- In a binocular microscope head, each eyepiece tube screws into a small seat that can be shifted sideways, so that a fitter can bring both eyes' images together.
- Shift needed: 1 mm in every direction, then locked. The seat must not lift out.
- Datum: the eye housing's top face and the axis of its bore. The bore is 37.5 mm across and 9 mm deep, with a flat floor that has an 18 mm light hole.
- Three M3 set screws enter the bore radially, 4 mm below the top face, at −105, 0 and 105 degrees.
- The eyepiece tubes are aluminium with a male M30 × 1 thread up to 8.5 mm long. One tube has a shoulder, 37 mm across, that tightens on the seat at the top face; the other is turned in use to focus.
- Load: a 0.11 kg eyepiece and the turning of fingers.
- Two per microscope, 800 a year.

The fitter needs 1 mm of shift each way in a 37.5 mm bore, so the seat's largest diameter is 37.5 − 2 = 35.5 mm. It is a plain ring, turned from free-cutting brass and blackened against reflections. Brass also suits the tube that is turned in use, since aluminium on aluminium would tend to gall.

The ring is 9.2 mm high. It stands on the bore's floor and ends 0.2 mm above the housing, where the fixed tube's shoulder tightens on it. A 1 mm shift carries that shoulder 18.5 + 1 − 18.75 = 0.75 mm over the housing's rim. A 9 mm ring would end level with the rim and leave no clearance; if it came out slightly low, the shoulder would sink into the bore and the shift would stop at 0.25 mm. The ring's height is held to ±0.05 mm, so even in a bore 0.1 mm too deep it stands 9.15 − 9.1 = 0.05 mm proud. The M30 × 1 thread runs right through, so an 8.5 mm male thread can't bottom.

Only the lowest 3 mm has the full 35.5 mm. Above that the ring is 34 mm, which leaves a lip 0.75 mm wide. The three screws press on the 34 mm part to place and lock the seat. Their lower edges are 5.5 mm below the top face and the lip begins at 6 mm, so the seat can rise only 0.5 mm before the lip meets them. The wall outside the thread is 2 mm where the screws press.

The part in CadQuery (millimetres):

```python
"""Eyepiece seat. Three screws shift it 1 each way, to bring both eyes' images together, and hold it down by its lip"""

import cadquery as cq

result = (
    cq.Workplane("XY", origin=(0, 0, -9))
    .circle(35.5 / 2)
    .extrude(3)
    .faces(">Z")
    .workplane()
    .circle(34 / 2)
    .extrude(6.2)  # ends 0.2 above the housing, so that the fixed tube's shoulder clears its rim
    # The piece's threads at their major diameter
    .faces(">Z")
    .workplane()
    .hole(30)
)
```
